- Conductor that joins the two poles of one phase at the rear of a 690 V, 5,000 A breaker, so that they can share current.
- Datum: midway between the two terminals, on the rear face of a moulded panel. The part lies flat on that face.
- Terminals: stabs of 70 × 30 mm pass forward at ±57.5 mm. Their 100 × 40 mm shoulders stand 15 mm behind the panel.
- Each shoulder has M6 threads 44 mm to either side of its stab's centre. Two are level with the centre and take screws that come through the panel. Two more, 12 mm up on the right and 12 mm down on the left, seen from the front, are free for this part.
- Room: insulating barriers 111 mm to the side, and 53 mm above and below.
- Current: up to 2,500 A from pole to pole, and 50 kA for one second.
- Cubicle air −20 to 60 °C.
- 6,000 a year.

This link must pass 2,500 A between two terminals that stand 15 mm behind a panel. I mill it from 15 mm copper bar, so it fills that gap and bears on both shoulders. Silver plating keeps the joints' resistance low.

The plate is 221 × 90 mm. Two windows of 73 × 33 mm clear the stabs by 1.5 mm all round. Beside a window, 57 × 15 = 855 mm² remains. Even if all the current crossed there, it would run at 2,500 / 855 = 2.9 A/mm².

The level holes, 6.6 mm, let the panel's screws through. Those screws clamp through plastic, which can creep. So four M6 screws of the link's own press copper directly on copper. Their heads lie in 11 mm counterbores, 7.5 mm deep, on the panel side. Without these the heads would hold the link off the panel.

The model, in OpenSCAD:

```openscad
// Outer phase link.

$fn = 96;

eps = 0.01;

SIDES = [-1, 1];
CLEAR_6 = 6.6;
POLE_PITCH = 115;
PAD_W = 70;
PAD_T = 30;
CAGE_SCREW_X = 44;
PALM_W = 100;
PHASE_LINK_T = 15;
PHASE_LINK_H = 90;
LINK_SCREW_SINK = 7.5;
LINK_SCREWS = [for (s = SIDES) [s * CAGE_SCREW_X, s * 12]];


// (x, z), extrudes to the front.
module front(y, amount) {
    translate([0, y, 0])
        rotate([90, 0, 0])
            linear_extrude(amount)
                children();
}

module pane(width, height, r) {
    offset(r)
        square([width - 2 * r, height - 2 * r], center = true);
}

module discs(centres, d) {
    for (p = centres)
        translate(p)
            circle(d = d);
}

// Screwed to the shoulders of two terminals, it joins the two poles of a phase
module phase_link(pitch) {
    stabs = [for (s = SIDES) [s * pitch / 2, 0]];
    screws = [for (stab = stabs, p = LINK_SCREWS) stab + p];
    cage_screws = [for (stab = stabs, s = SIDES) stab + [s * CAGE_SCREW_X, 0]];

    difference() {
        front(PHASE_LINK_T, PHASE_LINK_T)
            difference() {
                square([pitch + PALM_W + 6, PHASE_LINK_H], center = true);
                for (stab = stabs)
                    translate(stab)
                        pane(PAD_W + 3, PAD_T + 3, r = 3.5);
                discs(concat(cage_screws, screws), CLEAR_6);
            }
        front(LINK_SCREW_SINK, LINK_SCREW_SINK + eps)
            discs(screws, 11);
    }
}

phase_link(POLE_PITCH);
```
